This rod joins two soft rings at one corner of a rolling robot and takes the pull of one drive wire.

Measured from the rod's midpoint, the rings lie from 1 to 27 mm on either side. Their bores are 2.2 mm and stretch to grip. In the gap between them hangs a wire fitting: a strip 1.6 mm wide, bent to an inside diameter of 2.6 mm, whose legs stand 1.5 mm apart. It must slide on from the rod's end, turn freely through 15° either way, and never slip off sideways. The rod must not creep out of the rings as they flex.

The proof load is 21.4 N at the midpoint, square to the rod. Use is dry and indoors. 40 a year.

A 2.5 mm bar is 0.3 mm larger than the bores, so the rings hold it without glue, and it still passes through the 2.6 mm fitting. It is stainless 303, bought bright, sawn and faced to 54 mm so that it ends flush with the rings. The ends have 0.3 mm chamfers to open the bores.

A neck 2.25 mm in diameter and 2 mm wide is turned at the middle. The wire draws the 1.6 mm strip into it, and its shoulders stop the rod from creeping. The neck is still wider than the 1.5 mm between the fitting's legs, so a slack fitting cannot come off.

The neck is also the weakest section. With each ring's support taken at its middle, 14 mm out, the bending moment is 10.7 × 14 = 150 N·mm. Divided by 1.12 mm³ that is 134 MPa, below the steel's yield of about 240 MPa.

The model, in CadQuery:

```python
"""Corner rod."""

import cadquery as cq

BAND_W = 26
SLIT = 2  # between the bands; the shackles hang in it
SHELL_W = 2 * BAND_W + SLIT
ROD_D = 2.5
ROD_CHAMFER = 0.3
ROD_NECK_D, ROD_NECK_W = 2.25, 2  # the shackle rides in it and keeps the rod from creeping out

neck = (
    cq.Workplane("XY")
    .workplane(offset=-ROD_NECK_W / 2)
    .circle(ROD_D)
    .circle(ROD_NECK_D / 2)
    .extrude(ROD_NECK_W)
)

rod = (
    cq.Workplane("XY")
    .cylinder(SHELL_W, ROD_D / 2)
    .faces("|Z")
    .edges()
    .chamfer(ROD_CHAMFER)
    .cut(neck)
)

result = rod
```
